Thirty of these sheets, stacked flat, make the 6 mm tall core of a 24-coil, 22-pole motor, so 300,000 are needed a year. The core sits on a 17.92 mm tube that has a flat 8.56 mm from the axis to take 0.11 N m, and round it turn magnets whose inner faces lie 17.77 mm from the axis. Each tooth gets a 0.1 mm insulating coat and a coil of 0.32 mm enamelled wire that reaches 1.5 mm to either side of the tooth's centreline, between 11.8 and 16.7 mm from the axis, and it must carry about 12.7 µWb, alternating at up to 400 Hz.

At 300,000 a year a progressive die pays, and it can cut bore and rim at one station so that they are concentric. That matters because the 35 mm rim leaves only 0.27 mm to the magnets. Thirty sheets in 6 mm makes each 0.2 mm, and electrical steel this thin keeps eddy losses low at 400 Hz. M270-35A is rolled at 0.35 mm, so the grade to buy is 0.2 mm NO20.

The tooth is 1.5 mm wide. About 94% of the stack's height is steel and the rest varnish: 12.7 µWb / (0.94 × 1.5 × 6 mm²) = 1.5 T, short of deep saturation. A wider tooth would take the coil's room.

Slots start 11.5 mm from the axis, which leaves the coated root just inside the innermost turns. The pole shoes are about 0.6 mm thick near their rounded tips, three times the sheet, so they punch cleanly. The slot opening is 1.2 mm; after coating, 1 mm remains for the 0.32 mm wire to pass.

The bore is 18 mm with a flat 8.6 mm from the axis, a loose fit that leaves 0.04 mm a side for glue.

The model, in build123d:

```python
"""Stator lamination."""

import math
from build123d import *

TEETH = 24
STATOR_D = 35
STATOR_BORE = 18
SHEET_T = 0.2
ROOT_R = 11.5
SHOE_R = 16.8  # underside of the pole shoes
TOOTH_W = 1.5
SLOT_OPENING = 1.2
SLOT_CORNER = 0.2
SLOT_RUN_OUT = 0.2  # a slot's outline ends this far past the rim
KEY_FLAT = 8.6  # from the axis to the flat that takes the stator's torque
TOOTH_ANGLE = 360 / TEETH


def slot_outline(coat=0):
    """Corners of the winding slot on +x, inside a coat of this thickness."""
    half = math.radians(TOOTH_ANGLE / 2)
    flank, shoe, mouth = TOOTH_W / 2 + coat, SHOE_R - coat, SLOT_OPENING / 2 - coat
    side = [Vector(along, -flank).rotate(Axis.Z, TOOTH_ANGLE / 2) for along in (ROOT_R + coat, shoe)]
    side += [Vector((shoe - mouth * math.sin(half)) / math.cos(half), mouth), Vector(STATOR_D / 2 + SLOT_RUN_OUT, mouth)]
    return [(p.X, -p.Y) for p in side] + [(p.X, p.Y) for p in side[::-1]]


def winding_slot(coat=0):
    with BuildSketch() as slot:
        Polygon(*slot_outline(coat), align=None)
        fillet([v for v in slot.vertices() if Vector(v).length < STATOR_D / 2], SLOT_CORNER - coat)
    return slot.sketch


def core_outline(outside, bore, coat=0):
    slot = winding_slot(coat)
    with BuildSketch() as core:
        Circle(outside / 2)
        Circle(bore / 2, mode=Mode.SUBTRACT)
        with PolarLocations(0, TEETH):
            add(slot, mode=Mode.SUBTRACT)
    return core.sketch


# One sheet of the stator core
outline = core_outline(STATOR_D, STATOR_BORE)
with BuildPart() as sheet:
    with BuildSketch():
        add(outline)
        with Locations((0, -KEY_FLAT)):
            Rectangle(STATOR_BORE / 2, STATOR_BORE / 2 - KEY_FLAT, align=(Align.CENTER, Align.MAX))
    extrude(amount=SHEET_T)

result = sheet.part
```
